- Drives a ball screw from a belt, at the same speed as the 24-tooth pulley on the motor.
- Datum: the lower face of the screw's bearing; distances run downward.
- Belt: HTD 5M, 15 mm wide, its middle at 18 mm. It is endless and goes on from below, after this part.
- Screw end: Ø12 with a 4 × 4 × 14 mm key, its middle at 17.5 mm.
- The bearing's inner ring, 12 to 18.4 mm in diameter, must be clamped through this part. A nut presses from below through a washer, Ø42 × 1.2 mm, whose upper face is at 26 mm and which also guides the belt.
- Surroundings: a 26 mm hole down to 8 mm, then a well 45 mm wide.
- 3.8 N m peak, 199 N of belt pull, 3,000 rpm.
- 360 a year.

Equal speed means 24 teeth, with a tip diameter of 37.1 mm. The part is turned from 6061, the tooth gaps are milled, the keyway is broached, and anodising protects the teeth.

It has only one rim, Ø42 × 1.2 mm, at the top. The lower end is open, so the belt slides on and the washer then closes it. The toothed length is 16 mm for the 15 mm belt. The rim clears the well by 1.5 mm at each side and the face above it by 0.8 mm.

A Ø18 hub carries on up to the bearing. It presses on the inner ring alone and has 4 mm round it in the hole. Total height is 26 mm, so the nut clamps bearing, pulley and washer in one stack.

The key takes 3.8 / 0.006 = 633 N, about 40 MPa on the 1.6 mm by which it enters the pulley. It sits in the toothed part; the hub is only 1.2 mm thick over the middle of the slot and 0.95 mm at its corners, but drives nothing there.

The part in FreeCAD (millimetres):

```python
"""Screw pulley. z runs up from its lower face, which lies 26 mm below the bearing's lower face."""

import math
import FreeCAD as App
import Part
from FreeCAD import Vector

HOUSING_Z, HOUSING_H, LID_T = 42, 28, 10
LID_Z = HOUSING_Z + HOUSING_H
DECK_Z = LID_Z + LID_T
BELT_PITCH = 5
TEETH = 24
PULLEY_D = TEETH * BELT_PITCH / math.pi - 1.14
GROOVE_DEPTH, GROOVE_R, GROOVE_FLANK, TOOTH_TIP_R = 2.2, 1.55, 6, 0.45  # the HTD 5M tooth gap
PULLEY_Z = 52
PULLEY_W = 16
RIM_D = 42
RIM_T = 1.2
HUB_D = 18
THRUST_BORE = 12
THRUST_PILOT = 2
THRUST_Z = DECK_Z - THRUST_PILOT
HUB_H = THRUST_Z - PULLEY_Z
PULLEY_OUT = [(PULLEY_D, 0), (PULLEY_D, PULLEY_W), (RIM_D, PULLEY_W), (RIM_D, PULLEY_W + RIM_T)]
SCREW_PULLEY_OUT = [*PULLEY_OUT, (HUB_D, PULLEY_W + RIM_T), (HUB_D, HUB_H, 0.3)]
SCREW_KEY = (4, 14, 1.8)


def chamfered(outside, inside):
    """The corners of a half section as (radius, height), with its chamfers worked in."""
    loop, points = [*outside, *inside[::-1]], []
    for k, (d, z, *edge) in enumerate(loop):
        here = Vector(d / 2, z, 0)
        towards = [(Vector(n[0] / 2, n[1], 0) - here).normalize() * edge[0] for n in (loop[k - 1], loop[(k + 1) % len(loop)])] if edge else [Vector()]
        points += [((here + t).x, (here + t).y) for t in towards]
    return points


def half_section(outside, inside):
    points = [Vector(r, 0, z) for r, z in chamfered(outside, inside)]
    return Part.Face(Part.makePolygon(points + points[:1]))


GROOVE_CENTRE = PULLEY_D / 2 - GROOVE_DEPTH + GROOVE_R


def toothed_outline():
    """Round-bottomed gaps with flanks that open outward, and rounded tooth tips."""
    lean = math.radians(GROOVE_FLANK)
    along = Vector(math.cos(lean), math.sin(lean), 0)
    across = Vector(-math.sin(lean), math.cos(lean), 0)
    root = Vector(GROOVE_CENTRE, 0, 0) + across * GROOVE_R

    # the tip rounding touches the flank and the outside circle
    tip_r = PULLEY_D / 2 - TOOTH_TIP_R
    offset = GROOVE_R + TOOTH_TIP_R - GROOVE_CENTRE * math.sin(lean)
    centre = along * math.sqrt(tip_r**2 - offset**2) + across * offset
    outward = centre * (1 / tip_r)
    flank_end = centre - across * TOOTH_TIP_R
    tip_mid = centre + (outward - across).normalize() * TOOTH_TIP_R
    tip_end = outward * (PULLEY_D / 2)

    def low(p):
        return Vector(p.x, -p.y, 0)

    half_pitch = math.pi / TEETH
    top = Vector(math.cos(half_pitch), math.sin(half_pitch), 0) * (PULLEY_D / 2)
    turn = App.Rotation(Vector(0, 0, 1), 360 / TEETH)
    tooth = [
        Part.Arc(low(tip_end), low(tip_mid), low(flank_end)).toShape(),
        Part.LineSegment(low(flank_end), low(root)).toShape(),
        Part.Arc(low(root), Vector(GROOVE_CENTRE - GROOVE_R, 0, 0), root).toShape(),
        Part.LineSegment(root, flank_end).toShape(),
        Part.Arc(flank_end, tip_mid, tip_end).toShape(),
        Part.Arc(tip_end, top, turn.multVec(low(tip_end))).toShape(),
    ]
    edges = [e.rotated(Vector(), Vector(0, 0, 1), k * 360 / TEETH) for k in range(TEETH) for e in tooth]
    return Part.Face(Part.Wire(edges))


def tooth_gaps():
    disc = Part.makeCylinder(RIM_D, PULLEY_W)
    return disc.cut(toothed_outline().extrude(Vector(0, 0, PULLEY_W)))


outside = SCREW_PULLEY_OUT
bore = THRUST_BORE
key = SCREW_KEY

high = outside[-1][1]
section = half_section([(RIM_D, 0), *outside[2:]], [(bore, 0, 0.3), (bore, high, 0.3)])
p = section.revolve(Vector(0, 0, 0), Vector(0, 0, 1), 360)
p = p.cut(tooth_gaps())
p = p.cut(Part.makeBox(bore / 2 + key[2], key[0], high, Vector(0, -key[0] / 2, 0)))

result = p.removeSplitter()
Part.show(result)
```
